The arms of a human-shaped serving robot are thin ABS half shells, bonded together round a bent 20 mm steel tube. Something has to hold the shells at their distance from the tube halfway down the upper arm, where the tube runs straight and upright. At that height the shells' inside is a rounded oval, about 66 mm front to back and 55 mm across; the tube's axis is the datum, 33 mm from its front and back, 30 mm from its outer side and 25 mm from its inner side. A cable with plugs 7.3 mm across runs down the left arm 21 mm behind that axis. Guests and van crews may push or grip the arm with some 65 N. The piece goes in before the shells close. With one in each arm, 400 a year are needed.

The gap between tube and skin is an odd oval, so I fill it with a flat rib cut to that outline. ABS bonds to the shells with the same adhesive that closes their seam. Routing from 6 mm sheet follows the curve without a die or mould, and the 6 mm edge gives the glue its width. A laser would melt and char that edge, and ABS gives off hydrogen cyanide as it burns.

The outline lies 0.15 mm inside the shells' nominal wall, as the thinnest glue line. A slot 20.3 mm wide runs from the front edge to the middle, so the rib is pushed onto the tube from behind at its own height, without being threaded over the tube's bends. The slot's mouth is rounded to 1.5 mm to start easily. An open slot doesn't hold against a push from the front, so the rib is bonded to the tube too, with the same adhesive: 65 N on the 20 x 6 mm behind the tube is 0.5 N/mm², little for such a bond.

The cable has a 10 mm hole, 21 mm behind the tube's axis. It passes the plugs and leaves about 6 mm of plastic toward the tube and 7 mm toward the skin.

CAD program (build123d, mm):

```python
"""Upper arm rib. The tube's axis is x = y = 0; +y is the arm's front and +x its outer side. Turned over, it fits the other arm."""

import math
from itertools import accumulate
from build123d import *

WALL = 3
BOND = 0.15
ARM_FULL = 2.3
WRIST_Y, WRIST_Z = -190, 971
ARM = [(WRIST_Y - 14, WRIST_Z, -90, 23, 23, 23), (-160, 969, -90, 25, 25, 24), (-110, 964, -90, 30, 29, 27), (-65, 961, -88, 34, 31, 28), (-34, 963, -68, 37, 32, 28),
       (-12, 974, -45, 39, 32, 28), (-2, 996, -22, 37, 32, 28), (0, 1025, -2, 36, 33, 28), (0, 1055, 0, 38, 34, 28), (0, 1085, 0, 41, 34, 34), (0, 1115, 0, 43, 34, 50),
       (0, 1138, 0, 39, 30, 58), (0, 1155, 0, 28, 22, 50), (0, 1165, 0, 15, 12, 30), (0, 1169, 0, 3, 3, 6)]
RIB_T = 6
UPPER_RIB_Z = 1032
LEAD_HOLE = 10
TUBE_D = 20


def spline(rows):
    """The natural cubic spline through rows of numbers, as a function of 0 to 1."""
    steps = [math.dist(a[:3], b[:3]) for a, b in zip(rows, rows[1:])]
    knots, last = [0, *accumulate(steps)], len(rows) - 1
    columns = []
    for values in zip(*rows):
        gain, bend = [0] * (last + 1), [0] * (last + 1)
        for k in range(1, last):
            pivot = 2 * (steps[k - 1] + steps[k]) - steps[k - 1] * gain[k - 1]
            kink = (values[k + 1] - values[k]) / steps[k] - (values[k] - values[k - 1]) / steps[k - 1]
            gain[k], bend[k] = steps[k] / pivot, (6 * kink - steps[k - 1] * bend[k - 1]) / pivot
        for k in range(last - 1, 0, -1):
            bend[k] -= gain[k] * bend[k + 1]
        columns.append((values, bend))

    def row(t):
        k = min(max(sum(s <= t * knots[-1] for s in knots) - 1, 0), last - 1)
        b = (t * knots[-1] - knots[k]) / steps[k]
        a = 1 - b
        return [a * v[k] + b * v[k + 1] + ((a**3 - a) * m[k] + (b**3 - b) * m[k + 1]) * steps[k] ** 2 / 6 for v, m in columns]

    return row


def surface(rows, draft=0):
    """A skin through rows (z, half width, half depth, fullness[, x, slant]): its point at t along it and at an angle round it (0 is +x, 90 is -y), inset along the normal.
    With draft, its sides and top lean in from the seam."""
    row = spline([(r[0], r[1], r[4] if len(r) > 4 else 0, r[2], r[3], r[5] if len(r) > 4 else 0) for r in rows])

    def spot(t, angle):
        z, wide, x, deep, full, slant = row(t)
        c, s = math.cos(math.radians(angle)), math.sin(math.radians(angle))
        r = (abs(c) ** full + abs(s) ** full) ** (-1 / full)
        lean = math.tan(math.radians(draft)) * deep * r * s * (z - rows[0][0]) / (rows[-1][0] - rows[0][0])
        across = (wide - 1.4 * lean) * r * c
        return Vector(x + across * math.cos(math.radians(slant)), -deep * r * s, z - lean + across * math.sin(math.radians(slant)))

    def point(t, angle, inset=0):
        out = (spot(t + 1e-4, angle) - spot(t - 1e-4, angle)).cross(spot(t, angle + 0.01) - spot(t, angle - 0.01)).normalized()
        return spot(t, angle) - out * inset

    return point


def level(skin, angle, inset, value, axis="Z"):
    """How far along a skin its point at that angle reaches the value on an axis."""
    low, high = 0, 1
    for _ in range(24):
        t = (low + high) / 2
        low, high = (t, high) if getattr(skin(t, angle, inset), axis) < value else (low, t)
    return t


def contour(skin, inset, value, axis="Z"):
    """Points of a half skin where an axis has that value, from seam to seam."""
    return [skin(level(skin, angle, inset, value, axis), angle, inset) for angle in range(0, 181, 12)]


outer_arm_skin, inner_arm_skin = [surface([(z, deep, bulge[k], ARM_FULL, y, slant) for y, z, slant, deep, *bulge in ARM]) for k in (0, 1)]
value = UPPER_RIB_Z - RIB_T / 2
axis = "Z"
across = "X"
centre = 0
way = -1

outer, inner = [[(-s * p.Y, way * (getattr(p, across) - centre)) for p in contour(skin, WALL + BOND, value, axis)] for s, skin in ((1, outer_arm_skin), (-1, inner_arm_skin))]
with BuildPart() as rib:
    with BuildSketch(Plane.XY.offset(-RIB_T / 2)) as outline:
        with BuildLine():
            Spline(*outer, *inner[-2:0:-1], periodic=True)
        make_face()
        with Locations((0, 25)):
            SlotCenterToCenter(50, TUBE_D + 0.3, rotation=90, mode=Mode.SUBTRACT)
        fillet(outline.vertices().filter_by(lambda v: v.Y > 1 and abs(abs(v.X) - TUBE_D / 2) < 1), 1.5)
        with Locations((0, -21)):
            Circle(LEAD_HOLE / 2, mode=Mode.SUBTRACT)
    extrude(amount=RIB_T, dir=(0, 0, 1))

result = rib.part
```
